Two equal links on upright pivots swing a tool drum, and one design must serve as both, turned end for end: 1,000 a year, in chips and coolant. From the first pivot's axis at the link's underside, as (along, sideways, up) in mm, 25 mm flanged pins are seated 3 and 249 up, round a neighbour's lugs from 29 to 223; at 340 along, 42 mm taper-bearing cups are shouldered 45 and 207 up, between lugs that end at 26 and 226. A piston rod's 21 mm eye loads a 16 mm pin at (162, -42, 126) with 2.2 kN, an M33x2 stop bar crosses at 192 along and 212 up with its head's seat 52 sideways, an M12x1.5 roller stud, plain for its first 12 mm, and an M8 screw enter from below at (190, 44) and (205, 15), and each pivot bearing may see 7.6 kN sideways. M5 screws hold cable clips at (66, 8, 252) and (75, 55, 97), and the machine's guards may use M8 threads at (253, 55, 233) and (65, 55, 21) and an M6 at (241, 55, 88).

One pattern for both links means 1,000 castings a year from it, so every thread that either link needs is in both. I use ductile iron, because the link holds the drum out at arm's length and takes the blows of its stop.

The body is a box open on one side: a 14 mm web on the outer face, 26 mm walls above and below, and 16 mm end walls. One core forms the pocket with the rod's ears and the stop bar's boss. One end is a wide fork for the pins, the other a narrow one for the cups, with 3 mm between neighbouring lugs. The narrow fork's root, 65 mm from the bearing, sees 7,600 × 65 / (30 × 60² / 6) = 27 N/mm², little for this iron.

The ears are 14 mm thick and stand 22 mm apart for the 21 mm eye. The stop bar gets a 52 mm boss with 57 mm of thread.

The part in CadQuery (millimetres):

```python
"""Swing link. One casting serves as front and as rear link.

u runs along from the first pivot's axis, v sideways toward the flat outer face, and z up from the underside.
"""

from math import asin, atan2, cos, degrees, dist, radians, sin, sqrt, tan
import cadquery as cq


def polar(radius, angle, centre=(0, 0)):
    return (centre[0] + radius * cos(radians(angle)), centre[1] + radius * sin(radians(angle)))


def heading(a, b):
    return degrees(atan2(b[1] - a[1], b[0] - a[0]))


def circle_of(radius, count, start=0, centre=(0, 0)):
    return [polar(radius, start + k * 360 / count, centre) for k in range(count)]


DRAFT, STOCK = 1, 3  # degrees from the parting; what is machined off
CAST_EDGE = 3
CAST_ROOT = 5
CAST_BLEND = 12
CAST_CORNER, POCKET_CORNER = 6, 10  # radii in a casting's plan and in its cored pockets
LEAD_IN = 1  # chamfer at the mouth of a bore
LINK_LENGTH = 340
LINK_HEIGHT = 252
LINK_BODY = (45, 275)  # u
LINK_FACE, LINK_BACK = 55, -5  # v
LUG_RUN_IN = 7  # a lug's flanks leave the body so far from its end
LINK_WEB, LINK_END_WALL = 14, 16
OUTER_LUG, INNER_LUG, LUG_GAP, LUG_R = 26, 30, 3, 32
INNER_LUG_Z = OUTER_LUG + LUG_GAP
LINK_CORE_HOLES = [(123, 41), (192, 41)]  # u, z
LINK_CORE_HOLE_D = 28
LINK_SPARE_TAPS = [(253, 233, 8), (65, 21, 8), (241, 88, 6)]  # u, z, thread; for the machine's guards
STOP_U = 192
STOP_Z = 212
STOP_THREAD = 33
STOP_BOSS_D = 52
STOP_SEAT_D = 43
ROD_PIN_AT = (162, -42)  # u, v
ROD_PIN_D, EAR_R, EAR, EAR_GAP = 16, 18, 14, 22
EAR_ROOTS = (120, 225)  # u
EAR_FACED = -17  # v; the ears are milled from their tips to here
DOOR_ROLLER_AT = (190, 44)  # u, v
LINK_LOCK_AT = (205, 15)  # u, v of the thread under the rear link that takes the transit strap
CAP_PCD = 40
CAP_SEAT_D = 56
CAP_HOLES = circle_of(CAP_PCD / 2, 3, 180)  # one screw stands toward the lug's tip
PIN_SHANK_D = 25
PIVOT_BEARING = (20, 42, 15)  # bore, outside, width
PIVOT_BEARING_Z = INNER_LUG_Z + 1  # under the outer lug's face
COVER_BORE = 36
SEAT_GRIP = 0.03  # an outer ring's seat is so much under size
STRAP_TAP = 19
DOOR_STUD = (12, 12, 25)
TOP_CLIP = (66, 8)  # u, v
FACE_CLIP = (75, 97)  # u, z


def tangent(point, centre, radius, side):
    """Where a line from the point touches the circle: side 1 passes it on the left."""
    turn = degrees(asin(radius / dist(point, centre)))
    return polar(radius, heading(point, centre) + side * (turn + 90), centre)


def lug(centre, radius, points, low, high):
    """A slab whose outline runs from the last point round the circle to the first; the points run anticlockwise."""
    start, end = tangent(points[-1], centre, radius, -1), tangent(points[0], centre, radius, 1)
    sweep = (heading(centre, end) - heading(centre, start)) % 360
    return (
        cq.Workplane("XY")
        .workplane(offset=low)
        .moveTo(*end)
        .lineTo(*points[0])
        .lineTo(*points[1])
        .lineTo(*start)
        .threePointArc(polar(radius, heading(centre, start) + sweep / 2, centre), end)
        .close()
        .extrude(high - low)
    )


def creases(part):
    """Each sharp edge."""
    sharp = []
    for edge in part.Edges():
        normals = [face.normalAt(edge.positionAt(0.5)) for face in edge.ancestors(part, "Face").Faces()]
        if len(normals) == 2 and normals[0].getAngle(normals[1]) > radians(5):
            sharp.append(edge)
    return sharp


def section(corners, v, inset):
    """The bends of a right-angled outline in the plane at v, moved inward: start, middle, end, centre and turn of each.

    The corners are u, z, radius and run anticlockwise.
    """
    bends = []
    for before, corner, after in zip(corners[-1:] + corners[:-1], corners, corners[1:] + corners[:1]):
        p, q, r = [cq.Vector(u, v, z) for u, z, _ in (before, corner, after)]
        a, b = (q - p).normalized(), (r - q).normalized()
        turn = -a.cross(b).y  # 1 at an outside corner, -1 at an inside one
        tip = q + (b - a) * (turn * inset)
        radius = corner[2] - turn * inset if corner[2] else 0
        middle = tip + (b - a) * (radius * (1 - sqrt(0.5)))
        bends.append((tip - a * radius, middle, tip + b * radius, tip + (b - a) * radius, turn))
    return bends


def apart(a, b):
    return (b - a).Length > 1e-6


def end_face(bends):
    edges = []
    for (start, middle, end, _, _), following in zip(bends, bends[1:] + bends[:1]):
        if apart(start, end):
            edges.append(cq.Edge.makeThreePointArc(start, middle, end))
        if apart(end, following[0]):
            edges.append(cq.Edge.makeLine(end, following[0]))
    return cq.Face.makeFromWires(cq.Wire.assembleEdges(edges))


def flat(*points):
    return cq.Face.makeFromWires(cq.Wire.makePolygon(points, close=True))


def drawn(corners, wide, *ends):
    """A cast shape, widest at one level of v and drafted toward each end."""
    levels = [section(corners, v, abs(v - wide) * tan(radians(DRAFT))) for v in sorted((wide, *ends))]
    faces = [end_face(levels[0]), end_face(levels[-1])]
    for near, far in zip(levels, levels[1:]):
        for k, (start, _, end, centre, turn) in enumerate(near):
            far_start, _, far_end, far_centre, _ = far[k]
            if apart(start, end):
                # A conical corner
                profile = flat(centre, start, far_start, far_centre)
                wedge = cq.Solid.revolve(profile, 90, centre, centre - cq.Vector(0, turn, 0))
                faces += [face for face in wedge.Faces() if face.geomType() == "CONE"]
            following = (k + 1) % len(near)
            if apart(end, near[following][0]):
                faces.append(flat(end, near[following][0], far[following][0], far_end))
    return cq.Workplane(obj=cq.Solid.makeSolid(cq.Shell.makeShell(faces)))


def block(x, y, z):
    return cq.Workplane("XY").box(x[1] - x[0], y[1] - y[0], z[1] - z[0], centered=False).translate((x[0], y[0], z[0]))


def holes(places, d, mouth, floor, plane="XY"):
    return cq.Workplane(plane).workplane(offset=mouth).pushPoints(places).circle(d / 2).extrude(floor - mouth)


def bore(centre, d, mouth, floor, lead=LEAD_IN):
    """A hole with a lead-in at its mouth."""
    way = cq.Vector(0, 0, 1 if floor > mouth else -1)
    cone = cq.Solid.makeCone(d / 2 + lead, d / 2, lead, cq.Vector(*centre, mouth), way)
    return holes([centre], d, mouth, floor).union(cq.Workplane(obj=cone))


FRONT = "XZ"  # sketch x, z; its offsets run along -y

PIN_TAP, CLIP_TAP = 16, 14  # depths of the M5 holes
CUP_SEAT_D, CUP_FLOOR = PIVOT_BEARING[1] - SEAT_GRIP, PIVOT_BEARING_Z + PIVOT_BEARING[2]

LINK_INSIDE = LINK_FACE - LINK_WEB
LINK_POCKET = ((LINK_BODY[0] + LINK_END_WALL, LINK_BODY[1] - LINK_END_WALL), (OUTER_LUG, LINK_HEIGHT - OUTER_LUG))  # u, z
EARS = [(LINK_HEIGHT / 2 + side * EAR_GAP / 2, LINK_HEIGHT / 2 + side * (EAR_GAP / 2 + EAR)) for side in (-1, 1)]  # inner and outer face
ROLLER_TAP = 32  # it runs out in the drain hole above it
(lower_gap, lower_face), (upper_gap, upper_face) = EARS


def link_casting():
    """Parted in the plane of its pivots; a core forms the pocket with the ears and the stop bar's boss."""
    first, last = LINK_BODY
    foot, lower = INNER_LUG_Z, INNER_LUG_Z + INNER_LUG
    upper, head = LINK_HEIGHT - lower, LINK_HEIGHT - foot
    start, end, tip = -2 * LUG_R, LINK_LENGTH + 2 * LUG_R, ROD_PIN_AT[1] - EAR_R

    blanks = []
    for ear in EARS:
        low, high = min(ear) - STOCK, max(ear) + STOCK
        outline = [(first, low, 0), (last, low, 0), (last, high, 0), (first, high, 0)]
        blanks.append(drawn(outline, LINK_INSIDE + 1, tip - 1))
    ears = lug(ROD_PIN_AT, EAR_R, [(u, LINK_INSIDE + 1) for u in EAR_ROOTS[::-1]], 0, LINK_HEIGHT)
    ears = ears.intersect(blanks[0].union(blanks[1]))

    corners = [
        (first + LUG_RUN_IN, LINK_BACK),
        (last - LUG_RUN_IN, LINK_BACK),
        (last - LUG_RUN_IN, LINK_FACE),
        (first + LUG_RUN_IN, LINK_FACE),
    ]
    low, high = -2 * STOCK, LINK_HEIGHT + 2 * STOCK
    casting = (
        cq.Workplane("XY")
        .workplane(offset=low)
        .polyline(corners)
        .close()
        .extrude(high - low)
        .union(lug((0, 0), LUG_R, [corners[0], corners[3]], low, high))
        .union(lug((LINK_LENGTH, 0), LUG_R, [corners[2], corners[1]], low, high))
        .edges("|Z")
        .filter(lambda edge: first < edge.Center().x < last)
        .fillet(CAST_CORNER)
    )

    # A wide fork at one end and a narrow one at the other
    side = [
        (start, -STOCK, 0),
        (last, -STOCK, CAST_ROOT),
        (last, foot, CAST_BLEND),
        (end, foot, 0),
        (end, lower, 0),
        (last, lower, CAST_BLEND),
        (last, upper, CAST_BLEND),
        (end, upper, 0),
        (end, head, 0),
        (last, head, CAST_BLEND),
        (last, LINK_HEIGHT, CAST_ROOT),
        (start, LINK_HEIGHT, 0),
        (start, LINK_HEIGHT - OUTER_LUG, 0),
        (first, LINK_HEIGHT - OUTER_LUG, 0),
        (first, OUTER_LUG, CAST_BLEND),
        (start, OUTER_LUG, 0),
    ]
    casting = casting.intersect(drawn(side, 0, LINK_FACE + 1, -LUG_R - 1))
    casting = casting.newObject(creases(casting.val())).fillet(CAST_EDGE)

    (left, right), (bottom, top) = LINK_POCKET
    boss_r = STOP_BOSS_D / 2
    pocket = [
        (left, bottom, POCKET_CORNER),
        (right, bottom, POCKET_CORNER),
        (right, top, POCKET_CORNER),
        (STOP_U + boss_r, top, POCKET_CORNER),
        (STOP_U + boss_r, STOP_Z - boss_r, boss_r),
        (STOP_U - boss_r, STOP_Z - boss_r, boss_r),
        (STOP_U - boss_r, top, POCKET_CORNER),
        (left, top, POCKET_CORNER),
    ]
    core = drawn(pocket, LINK_BACK - 1, LINK_INSIDE).clean().faces(">Y").edges().fillet(CAST_ROOT)

    # The ears' roots lie on the pocket's floor
    ear_roots = cq.selectors.BoxSelector(
        (EAR_ROOTS[0], LINK_INSIDE - 0.1, lower_face - STOCK),
        (EAR_ROOTS[1], LINK_INSIDE + 0.1, upper_face + STOCK),
    )
    return casting.cut(core).union(ears).edges(ear_roots).fillet(CAST_EDGE)


link = link_casting()
link = link.cut(block((-LINK_LENGTH, 2 * LINK_LENGTH), (-2 * LINK_FACE, 2 * LINK_FACE), (-2 * STOCK, 0)))

for face, way in ((0, 1), (LINK_HEIGHT, -1)):
    # Spot faces, H7 bores and cap screw threads in a pair of outer lugs
    seat = face + way * STOCK
    link = link.cut(holes([(0, 0)], CAP_SEAT_D, face - way * STOCK, seat))
    link = link.cut(bore((0, 0), PIN_SHANK_D, seat, face + way * (OUTER_LUG + 1)))
    link = link.cut(holes(CAP_HOLES, 5, seat, seat + way * PIN_TAP))
    # Shouldered seats for a pair of taper roller bearings, in the inner lugs
    mouth = face + way * INNER_LUG_Z
    link = link.cut(holes([(LINK_LENGTH, 0)], COVER_BORE, mouth, mouth + way * (INNER_LUG + 1)))
    link = link.cut(bore((LINK_LENGTH, 0), CUP_SEAT_D, mouth, face + way * CUP_FLOOR))

# Ears for the piston rod, with the pin's set screw
for z in ((lower_face - EAR, lower_face), (lower_gap, upper_gap), (upper_face, upper_face + EAR)):
    link = link.cut(block(LINK_BODY, (2 * ROD_PIN_AT[1], EAR_FACED), z))
link = link.cut(bore(ROD_PIN_AT, ROD_PIN_D, upper_face, lower_face))
link = link.cut(holes([(ROD_PIN_AT[0], lower_face + EAR / 2)], 6, -ROD_PIN_AT[1], EAR_R - ROD_PIN_AT[1], FRONT))

link = link.cut(holes([(STOP_U, STOP_Z)], STOP_SEAT_D, -LINK_FACE, STOCK - LINK_FACE, FRONT))
link = link.cut(holes([(STOP_U, STOP_Z)], STOP_THREAD, -LINK_FACE, -LINK_BACK, FRONT))
link = link.cut(holes([DOOR_ROLLER_AT], DOOR_STUD[0], 0, ROLLER_TAP))
link = link.cut(holes([LINK_LOCK_AT], 8, 0, STRAP_TAP))
link = link.cut(holes(LINK_CORE_HOLES, LINK_CORE_HOLE_D, -LINK_FACE, CAST_ROOT - LINK_INSIDE, FRONT))
for u, z, thread in LINK_SPARE_TAPS:
    link = link.cut(holes([(u, z)], thread, -LINK_FACE, LINK_WEB - LINK_FACE, FRONT))
link = link.cut(holes([TOP_CLIP], 5, LINK_HEIGHT, LINK_HEIGHT - CLIP_TAP))
link = link.cut(holes([FACE_CLIP], 5, -LINK_FACE, CLIP_TAP - LINK_FACE, FRONT))

result = link
```
